This piece is the foot of an upright hydraulic cylinder. It joins the cylinder's tie rods to a machine pad. Datum: the cylinder axis at the pad face, z up.

- Pad: four M10 bolts at x = ±40, y = ±85 mm.
- Cylinder cap: stands on top, covering x = -95 to 63.5 and y = ±63.5 mm, and is located by two 6 x 16 mm dowels at x = ±50, y = 0, half in each piece.
- Tie rods: four M8 at x, y = ±47 mm, ending 1 mm above the pad. Each pulls with 14 kN, and up to 20 kN when hot.
- When the cylinder pulls, 21 kN passes from the tie rods to the pad bolts.
- Room: 140 x 220 mm in plan.
- Workshop whose floor is hosed down.
- 400 a year.

The pad bolts lie 38 mm outside the tie rods, so a pull bends the plate. Half of 21 kN at 38 mm makes 399 N m. At 19 mm thick and 127 mm wide, less two M8 holes, the section modulus is 111 x 19² / 6 = 6680 mm³, which gives 60 MPa. S235 plate carries that easily.

The thickness also serves the threads. With 18 mm engaged, a hot tie rod at 20 kN shears about π x 8 x 18 / 2 = 226 mm², or 88 MPa. The rods therefore screw straight into the plate, and no nuts have to be sunk into the pad face.

The plate is 203.2 mm long, which leaves 16.6 mm from bolt centre to edge. All holes are drilled and tapped from the top. The dowel holes are blind, reamed 8 mm deep and slightly under size, so the dowels stay in the flange. Blackening gives only light protection, so the plate needs an oil film where floors are hosed.

CAD program (CadQuery, mm):

```python
"""Base flange."""

import math
import cadquery as cq

INCH = 25.4
POINT = math.tan(math.radians(20)) / 2  # length of a 140 degree drill point, in diameters
CLEAR = {3: 3.4, 4: 4.5, 5: 5.5, 6: 6.6, 8: 9, 10: 11}

SQUARE = 127
BASE_T, BASE_L, BASE_R = 19, 8 * INCH, 6
TIE = 47
TIE_D = 8
BASE_PINS = [(50, 0), (-50, 0)]


def reamed(d, depth):
    """All that the tools of one reamed hole take out, below z = 0."""
    r = d / 2
    drill = round(d - 0.2, 1)
    sink = 0.3
    return (
        cq.Workplane("XZ")
        .polyline([
            (0, 0),
            (r + sink, 0),
            (r, -sink),
            (r, -depth),
            (drill / 2, -depth),
            (drill / 2, -depth - 1),
            (0, -depth - 1 - drill * POINT),
        ])
        .close()
        .revolve(360, (0, 0), (0, 1))
    )


part = (
    cq.Workplane("XY")
    .box(SQUARE, BASE_L, BASE_T, centered=(True, True, False))
    .edges("|Z")
    .fillet(BASE_R)
)

# mounting holes
part = part.faces(">Z").workplane().rarray(2 * 40, 2 * 85, 2, 2).hole(CLEAR[10])

# tie rod threads
part = part.faces(">Z").workplane().rarray(2 * TIE, 2 * TIE, 2, 2).hole(TIE_D)

# dowel holes
dowel_hole = reamed(5.98, 8)
for x, y in BASE_PINS:
    part = part.cut(dowel_hole.translate((x, y, BASE_T)))

result = part
```
